Two hinges carry the lid of a benchtop centrifuge. This is the pin that joins the two halves of each hinge.

- Hinge: a 28 mm lid knuckle between two deck knuckles, 56 mm over all, centred on the pin's middle. Knuckles are aluminium, 12.5 mm outside diameter, bored 6.1 mm.
- Fitting: the lid is held in place while the pin goes in from one end by hand. It must not work its way out at either end, and service staff must be able to remove it.
- Load: the gas spring pushes with 315 N, 47 mm outboard of one hinge, and the hinges are 320 mm apart. That hinge sees up to 315 x 367 / 320 = 361 N across the pin.
- Motion: 62° per opening.
- Room: deck and lid faces are 7 mm from the pin's axis; once fitted, the pin may stand out up to 10 mm at each end of the hinge.
- Wiped with water, detergent and 70% ethanol.
- 4,000 a year, two per machine.

A plain 6 mm pin slides through the 6.1 mm bores by hand, so nobody has to hammer near a lid that is being held up. Both ends have a 0.5 mm chamfer to find the next knuckle.

An E-clip at each end keeps it in and comes off with simple tools. The clips are 0.7 mm thick and sit in grooves 0.75 mm wide and 5 mm in diameter. The grooves' inner faces are 56.4 mm apart, 0.2 mm beyond the hinge at each end, so the clips do not pinch it. The clips are 11.3 mm across when fitted and clear the lid and deck by 1.35 mm. At 61 mm long, the pin keeps 1.55 mm of metal outside each groove.

Strength is not critical. The load crosses two full 6 mm sections: 361 N / (2 x 28.3 mm²) = 6.4 MPa. The grooves lie outside the knuckles, where they carry none of it.

I turn it from 303 stainless, which machines freely and needs no plating that the hinge would wear off.

CAD program (CadQuery, mm):

```python
"""Hinge pin. Slides in by hand; an E-clip at each end keeps it."""

import cadquery as cq

HINGE_W = 56
HINGE_PIN = 6
PIN_L, PIN_GROOVE_X, PIN_GROOVE = HINGE_W + 5, HINGE_W / 2 + 0.2, (5, 0.75)  # for E-clips DIN 6799

r, root, end = HINGE_PIN / 2, PIN_GROOVE[0] / 2, PIN_L / 2
half = [
    (r, PIN_GROOVE_X),
    (root, PIN_GROOVE_X),
    (root, PIN_GROOVE_X + PIN_GROOVE[1]),
    (r, PIN_GROOVE_X + PIN_GROOVE[1]),
    (r, end - 0.5),
    (r - 0.5, end),
    (0, end),
]

result = (
    cq.Workplane("XZ")
    .polyline([(x, -z) for x, z in half[::-1]] + half)
    .close()
    .revolve(360, (0, 0), (0, 1))
)
```
